This link of a desktop robot arm runs from shoulder to elbow. A teacher must be able to part both joints with a screwdriver. Datum: shoulder axis y, with z along the link.

- The elbow axis is parallel, at z = 117.
- At each axis on the +y side: a stock servo horn, outer face at y = 21.6, 1.5 mm thick, hub 7.2 mm, one arm 18 mm long tapering from 6 to 3.2 mm. A 2 mm screw runs along the axis into the servo.
- At each axis on the −y side: a fixed 6 mm pin from y = −19 to −23.5, then an 8 mm head.
- Horns and pins aside, the neighbours lie within y = ±19. The shoulder bracket's corner turns at 22.3 mm radius. The forearm, 14.6 mm deep about its axis, folds forward to 36° from this link.
- Two flat leads with 7.5 × 2.5 mm plugs pass along it.
- Either joint may be blocked at 0.18 N m.
- Dry, up to 35 °C; 100 a year.

The link has to straddle both neighbours and still come off them. I print it in PLA on its back, so that the strands run along two plates, 13 mm deep and 2.4 mm thick. They stand 46 mm apart over the outside at the ends and 33 mm at the waist.

The +y plate has a 1 mm pocket for each horn, with 0.15 mm play. The −y plate ends in open Cs: bore 6.3 mm, mouth 5.7 mm. With the horn screw out, the link slides 1.3 mm sideways, off the horn, and the C springs off the pin.

At 0.18 N m the plate through pocket and screw hole has about 62 mm³ of section modulus: 2.9 MPa.

Rungs of 2 × 2 mm come in pairs, front and back, 9 mm apart, so the plugs pass between them. The lowest pair starts at z = 23 and clears the bracket's corner by 1.1 mm. The top pair clears the folded forearm by 2 mm.

CAD program (build123d, mm):

```python
"""Upper arm."""

import math
from build123d import *

HORN_HUB_D, HORN_ROOT_D, HORN_TIP_D, HORN_REACH = 7.2, 6, 3.2, 18  # single-arm horn, as sold
HORN_PLAY = 0.15  # round a horn
PIVOT_PLAY = 0.3  # on the diameter of a plain bearing
LEAD_IN = 0.3
M2_CLEAR = 2.4
PLATE = 2.4  # six beads
RUNG = 2
UPPER_L, UPPER_DEPTH, FORK_W, WAIST_W = 117, 13, 46, 33
CRANK_AT, CRANK_L, WAIST_L = 24.5, 10, 45
RUNGS_AT = (24, 57, 91)
HORN_SINK = 1
FORK_LEAD_IN = 0.5  # round the inner edges of the plates' ends
JAW_ANGLE, JAW_GAP = 38, 5.7  # the C round each pivot pin; its mouth is 0.3 narrower than the journal, and springs over it to part the links
JAW_THROAT, JAW_FLARE = 2.5, 12  # the mouth flares from here, by this angle a side
JOURNAL_D = 6
LOW = (Align.CENTER, Align.CENTER, Align.MIN)
HIGH = (Align.CENTER, Align.CENTER, Align.MAX)


def across(y):
    """The plane at y whose sketch shows x and z, and which extrudes toward -y."""
    return Plane.XZ.offset(-y)


def horn_outline(play=0.0, arms=1, reach=HORN_REACH):
    """A horn seen along its axis, its first arm toward +x."""
    root, tip, end = HORN_ROOT_D / 2 + play, HORN_TIP_D / 2 + play, reach - HORN_TIP_D / 2
    with BuildSketch(mode=Mode.PRIVATE) as outline:
        Circle(HORN_HUB_D / 2 + play)
        with PolarLocations(0, arms):
            Polygon((0, -root), (end, -tip), (end, tip), (0, root), align=None)
        with PolarLocations(end, arms):
            Circle(tip)
    return outline.sketch


pocket = horn_outline(HORN_PLAY)
r, fork, waist = UPPER_DEPTH / 2, FORK_W / 2, WAIST_W / 2
run = [(fork, -r), (fork, CRANK_AT), (waist, CRANK_AT + CRANK_L), (waist, CRANK_AT + CRANK_L + WAIST_L), (fork, CRANK_AT + 2 * CRANK_L + WAIST_L), (fork, UPPER_L + r)]
mouth = [(0, JAW_GAP / 2), (JAW_THROAT, JAW_GAP / 2), (JAW_THROAT + r, JAW_GAP / 2 + r * math.tan(math.radians(JAW_FLARE)))]
with BuildPart() as arm:
    # Two cranked plates with round ends
    with BuildSketch(Plane.YZ):
        Polygon(*run, *[(y - PLATE, z) for y, z in run[::-1]], align=None)
        mirror(about=Plane.YZ)
    extrude(amount=r, both=True)
    with BuildSketch(Plane.XZ):
        with Locations((0, UPPER_L / 2)):
            SlotCenterToCenter(UPPER_L, UPPER_DEPTH, rotation=90)
    extrude(amount=FORK_W, both=True, mode=Mode.INTERSECT)
    chamfer([e for e in arm.edges().filter_by(GeomType.CIRCLE) if abs(e.center().Y) < fork - PLATE / 2], FORK_LEAD_IN)
    # Rungs in pairs; the leads run between them
    for z, width in zip(RUNGS_AT, (FORK_W, WAIST_W, FORK_W)):
        with Locations((0, 0, z)), GridLocations(UPPER_DEPTH - RUNG, 0, 2, 1):
            Box(RUNG, width - PLATE, RUNG)
    for z, way in ((0, -1), (UPPER_L, 1)):
        # Idle side: an open C for the pivot pin
        with BuildSketch(across(PLATE - fork)):
            with Locations(Pos(0, z) * Rot(0, 0, way * JAW_ANGLE)):
                Circle((JOURNAL_D + PIVOT_PLAY) / 2)
                Polygon(*[(x, -y) for x, y in mouth], *mouth[::-1], align=None)
        extrude(amount=PLATE, mode=Mode.SUBTRACT)
        with Locations(across(-fork) * Pos(0, z)):
            Cone(JOURNAL_D / 2, (JOURNAL_D + PIVOT_PLAY) / 2 + LEAD_IN, PIVOT_PLAY / 2 + LEAD_IN, align=HIGH, mode=Mode.SUBTRACT)
        # Driven side: pocket for the horn, its arm along the plate, and hole for its screw
        face = Plane((0, fork - PLATE, z), x_dir=(0, 0, -way), z_dir=(0, 1, 0))
        extrude(face * pocket, HORN_SINK, mode=Mode.SUBTRACT)
        chamfer([e for e in arm.edges(Select.LAST) if abs(e.bounding_box().max.Y - face.origin.Y) < 1e-3], LEAD_IN)
        with Locations(face):
            Cylinder(M2_CLEAR / 2, PLATE, align=LOW, mode=Mode.SUBTRACT)

result = arm.part
```
